The sides of a conveyor's guard need closing between its front and rear sheets. Heights are from the floor, distances from the guard's middle. The front and rear sheets wrap round the corners and lap over your part from outside: their flat returns run from 275 to 343 mm either way, with M6 holes at 300, at heights 1,170 and 1,470. The guard's top is at 1,515. A steel tube, 20 mm square and 540 long, will be stitch-welded behind your part's top edge. Below, a steel lip from 1,003 to 1,050 has M6 nuts at height 1,020, at the middle and 230 either way. One design must suit all four sides of two conveyors. One side also carries a reject bin, about 160 kg when full of steel parts with its weight 190 mm out, on M6 screws at 182 in front and 18 behind, at heights 1,250 and 1,470. We build 120 a year.

A flat sheet is enough to close the side, because the corners belong to the neighbours and the tube stiffens the top edge. It is 680 mm long, so it laps 65 mm under each return and stops 3 mm before the bend. From 985 to 1,515 mm high, it covers the lip completely and ends level with the guard's top.

The full bin is too much for the sheet as drawn. 160 kg at 190 mm is 298 N m. If one level of the 2 mm sheet carried all of that, the section left between the holes would see about 684 MPa, nearly five times the 140 at which DC01 may start to yield. Before this is made, the bin must get a leg under each outer corner, 1,170 mm high, so that it stands on the floor and the sheet only steadies it and carries about half its weight straight down.

All four copies get the bin's holes, so there is one drawing and one stock item; unused holes are only 6.6 mm. With no folds, it is laser-cut from DC01, and powder-coated once the tube is welded on, which also suits the small numbers.

CAD program (build123d, mm):

```python
"""Side guard."""

from itertools import product as combinations
from build123d import *

UP = (0, 0, 1)
LEFT = (-1, 0, 0)
CLEARANCE = {3: 3.4, 4: 4.5, 5: 5.5, 6: 6.6, 8: 9, 10: 11, 12: 13.5, 16: 17.5, 20: 24}
COUNTERBORE = {4: 8, 5: 10, 6: 11, 8: 15}
GUARD_D = 750
GUARD_Z = (985, 1515)
GUARD_T = 2
GUARD_R = 30
GUARD_SCREW_Y, GUARD_SCREW_Z, GUARD_FOOT_Y, GUARD_FOOT_Z = 300, (1170, 1470), (-230, 0, 230), 1020
SIDE_GUARD_D = GUARD_D - 2 * (GUARD_R + 5)
BIN_Y = -82
BIN_SCREW_Y = 100
BIN_SCREW_Z = (1250, 1470)


def both(half, centre=0):
    return centre - half, centre + half


def grid(xs, ys, zs):
    """All points with these coordinates; each is one number or several."""
    return list(combinations(*(v if isinstance(v, (tuple, list)) else (v,) for v in (xs, ys, zs))))


def at(point, way=UP, x=None):
    """A place whose z axis points that way."""
    return Location(Plane(origin=point, z_dir=way, x_dir=x))


def boss(way, points, d, height, mode=Mode.ADD):
    with Locations(*(at(p, way) for p in points)):
        Cylinder(d / 2, height, align=(Align.CENTER, Align.CENTER, Align.MIN), mode=mode)


def drill(way, points, d, depth):
    """Holes in a face that looks that way."""
    boss(-Vector(way), points, d, depth, Mode.SUBTRACT)


def clear(way, points, m, depth, sink=0):
    drill(way, points, CLEARANCE[m], depth)
    if sink:
        drill(way, points, COUNTERBORE[m], sink)


with BuildPart() as guard:
    with BuildSketch(Plane.YZ):
        with Locations((0, sum(GUARD_Z) / 2)):
            RectangleRounded(SIDE_GUARD_D, GUARD_Z[1] - GUARD_Z[0], 3)
    extrude(amount=GUARD_T)
    clear(LEFT, grid(0, both(GUARD_SCREW_Y), GUARD_SCREW_Z), 6, GUARD_T)
    clear(LEFT, grid(0, GUARD_FOOT_Y, GUARD_FOOT_Z), 6, GUARD_T)
    clear(LEFT, grid(0, both(BIN_SCREW_Y, BIN_Y), BIN_SCREW_Z), 6, GUARD_T)

result = guard.part
```
